Design the pivot of a drone's folding arm. Two fixed cheeks have reamed 8 mm holes in line; measured from the middle, they reach from 18.1 to 30 mm on each side. Between them turns a knuckle with two dry plain bushes of 8 mm bore, which reach from 8.5 to 18 mm from the middle, one on each side. In flight the knuckle pulls across the pivot's axis with up to 3 kN, and on the ground the arm swings through 90° by hand. Rain, dust and crop spray reach the joint, nobody will grease it, and it must come apart with simple tools. The yearly need is 600.

Shear is mild: 3,000 N over two sections of 50 mm² is 30 MPa. Bending is not: on each side 1,500 N acts over the 10.8 mm between the middles of bush and cheek, and 16,200 N mm on a section modulus of 49.5 mm³ is 327 MPa. Soft 304 stainless yields at about 210 MPa, so the pin must be hard. Wear and rust in unlubricated bushes ask for hard stainless too, so I take 420 stainless, turned, hardened and ground, which yields only above 1,000 MPa.

The shank is 7.96 mm across, which slides into the reamed holes by hand. A head of 12 × 2.5 mm stops it on one cheek. The grip is 60.2 mm, 0.2 mm more than the cheeks' outer width, so the retaining clip isn't squeezed. The clip is a standard E-clip in a groove 7 mm across and 0.95 mm wide, and comes off with pliers. The shank runs on past the groove, to 3.5 mm beyond the grip, and ends in a 0.5 mm chamfer that finds the bushes.

CAD program (FreeCAD, mm):

```python
"""Hinge pin. z runs along it from under the head, which lies on a cheek's outer face, 30 mm from the middle of the pivot."""

import FreeCAD as App
import Part
from FreeCAD import Vector

LEAD_IN = 0.5
FLANGE_HALF = 30
PIN_D = 8
PIN_HEAD, PIN_GROOVE, PIN_TAIL = (12, 2.5), (7, 0.95), 3.5  # groove for an E-clip DIN 6799 7


def turned(profile):
    points = [Vector(x, 0, z) for x, z in profile]
    face = Part.Face(Part.makePolygon(points + points[:1]))
    return face.revolve(Vector(0, 0, 0), Vector(0, 0, 1), 360)


PIN_GRIP = 2 * FLANGE_HALF + 0.2
PIN_R = PIN_D / 2 - 0.02

(head, high), (groove, wide), end = PIN_HEAD, PIN_GROOVE, PIN_GRIP + PIN_TAIL
pin = turned([(0, -high), (head / 2, -high), (head / 2, 0), (PIN_R, 0), (PIN_R, PIN_GRIP), (groove / 2, PIN_GRIP), (groove / 2, PIN_GRIP + wide),
              (PIN_R, PIN_GRIP + wide), (PIN_R, end - LEAD_IN), (PIN_R - LEAD_IN, end), (0, end)])

result = pin
Part.show(result)
```
